On the handle end of a busway starter, one part must back up the clamp on the rail's lower lip, take a padlock that holds the handle off, and offer an M6 point for an outside earth lead. Datum: the end wall's outer face, the lip's front face and the lip's lower edge. Two 4 mm rivets in the wall lie 28 and 58 mm forward, 2 mm up. The M6 clamp screw runs front to back, 12 mm inward of the wall's face and 7 mm down; its hook keys under an edge 16 mm down. The padlock hole, for a 7 mm shackle, lies 156.4 mm forward and 65 mm up, and the handle's inner face passes 25 mm outward of the wall. A forced handle pulls there with 190 N, upward and forward at 50 degrees to the horizontal. Indoors; 1,500 a year.

Three jobs in three planes suggest three brackets, but one blank with four bends does them all and needs only two rivets. It is 3 mm DC01, laser-cut, bent and zinc plated, so the earth path through it stays bare metal. The wall is painted, though: its outer face must be kept free of paint under the bracket, or the earth lead may not reach the box.

The foot turns inward in front of the lip and reaches 24 mm, with a 6.6 mm hole for the clamp screw. It is 28 mm high, and its lower edge is where the hook keys.

A flange turns outward and carries two branches. One folds into a level shelf with a 12 x 6.6 mm slot for the earth screw. The other folds forward into the padlock ear, whose outer face stops 1 mm short of the handle.

The ear is 20 mm wide and slopes up at 47 degrees, almost in line with the padlock's pull, so the ear itself is mostly in tension. The pull's forward part, 190 x cos 50 = 122 N, acts 21 mm outward of the foot's mid-plane and bends the 28 x 3 mm section at the wall: 122 x 21 / 42 = 61 MPa, which DC01 bears.

CAD program (build123d, mm):

```python
"""Clamp bracket. x runs inward from the end wall's outer face, y backward, z up; the lip's front face is at y = 158, its lower edge at z = 22."""

from math import cos, radians, sin
from build123d import *

PLATE = 3
M6_CLEAR = 6.6
LEFT = 2
BACK = 142
LIP_Y = BACK + 16
FLANGE_Y, SHELF_Z, SHELF_REACH, SHELF_SLOT_AT, SHELF_SLOT = 80, 6.5, 20, (-10, 56), 12  # front of the clamp bracket
FOOT_Z = (6, 34)
FOOT_REACH = 24
CLAMP_RIVETS = [(100, 24), (130, 24)]
CLAMP_SCREW = (12, 15)
AXIS = (66, 141)
SWING = 80
HANDLE_X = -4
CRANK_OUT = 22
LOCK_R, LOCK_D, EAR_W, EAR_GAP = 84, 8, 20, 1  # a padlock through handle and ear holds the switch off
RIVET_HOLE = 4.1


def polar(r, angle, at=(0, 0)):
    return (at[0] + r * cos(radians(angle)), at[1] + r * sin(radians(angle)))


LOCK_AT = polar(-LOCK_R, SWING / 2, AXIS)
DOWN = (Align.CENTER, Align.CENTER, Align.MAX)


def holes(d, places):
    """Round holes in the sketch at hand."""
    with Locations(*places):
        Circle(d / 2, mode=Mode.SUBTRACT)


def bores(d, depth, places):
    """Holes down from each place in the part at hand."""
    with Locations(*places):
        Cylinder(d / 2, depth, align=DOWN, mode=Mode.SUBTRACT)


def arm(p, q, width):
    """A round-ended bar from p to q in the sketch at hand."""
    SlotCenterPoint((Vector(p) + Vector(q)) / 2, q, width)


def outline(points, r):
    """A polygon with rounded corners in the sketch at hand."""
    with BuildSketch() as shape:
        Polygon(*points, align=None)
        fillet(shape.vertices(), r)
    add(shape.sketch)


def strip(plane, points, t, radius, width):
    """Bent strip along a middle line, half its width to each side of the plane."""
    with BuildSketch(plane) as section:
        for side in (Side.LEFT, Side.RIGHT):
            with BuildLine():
                FilletPolyline(*points, radius=radius)
                offset(amount=t / 2, side=side)
            make_face()
    extrude(section.sketch, width / 2, dir=plane.z_dir, both=True)


def clamp_foot():
    """An angle that bears on the front of the lower rail lip; x = 0 lies on the end wall."""
    with BuildPart() as foot:
        mid = PLATE / 2
        strip(Plane.XY.offset(sum(FOOT_Z) / 2), [(-mid, FLANGE_Y + 10), (-mid, LIP_Y - mid), (FOOT_REACH, LIP_Y - mid)], PLATE, 1.5 * PLATE, FOOT_Z[1] - FOOT_Z[0])
        bores(RIVET_HOLE, PLATE, [Location((0, *at), (0, 90, 0)) for at in CLAMP_RIVETS])
        bores(M6_CLEAR, PLATE, [Location((CLAMP_SCREW[0], LIP_Y, CLAMP_SCREW[1]), (-90, 0, 0))])
    return foot.part


with BuildPart() as bracket:
    mid, r, low, high = PLATE / 2, 1.5 * PLATE, 14, 62
    flange, ear, ear_z = FLANGE_Y + mid, HANDLE_X - CRANK_OUT + PLATE + EAR_GAP + mid - LEFT, low + EAR_W / 2
    add(clamp_foot())
    strip(Plane.XY.offset((low + high) / 2), [(-mid, FLANGE_Y + 16), (-mid, flange), (ear + r, flange)], PLATE, r, high - low)
    strip(Plane.YZ.offset((ear - mid) / 2), [(flange, 20), (flange, SHELF_Z + mid), (60, SHELF_Z + mid)], PLATE, r, -ear - mid - 2 * r)
    with BuildSketch(Plane.XY.offset(SHELF_Z)):  # shelf for an outside earth lead
        outline([(-SHELF_REACH, 45), (-0.5, 45), (-0.5, 68), (-SHELF_REACH, 68)], 2)
    extrude(amount=PLATE)
    with BuildSketch(Plane.XY.offset(SHELF_Z)):
        with Locations(SHELF_SLOT_AT):
            SlotOverall(SHELF_SLOT, M6_CLEAR)
    extrude(amount=PLATE, mode=Mode.SUBTRACT)
    strip(Plane.XY.offset(ear_z), [(ear / 2, flange), (ear, flange), (ear, 60)], PLATE, r, EAR_W)
    with BuildSketch(Plane.YZ.offset(ear - mid)):  # padlock ear behind the handle
        arm((60, ear_z), LOCK_AT, EAR_W)
        holes(LOCK_D, [LOCK_AT])
    extrude(amount=PLATE)

result = bracket.part
```
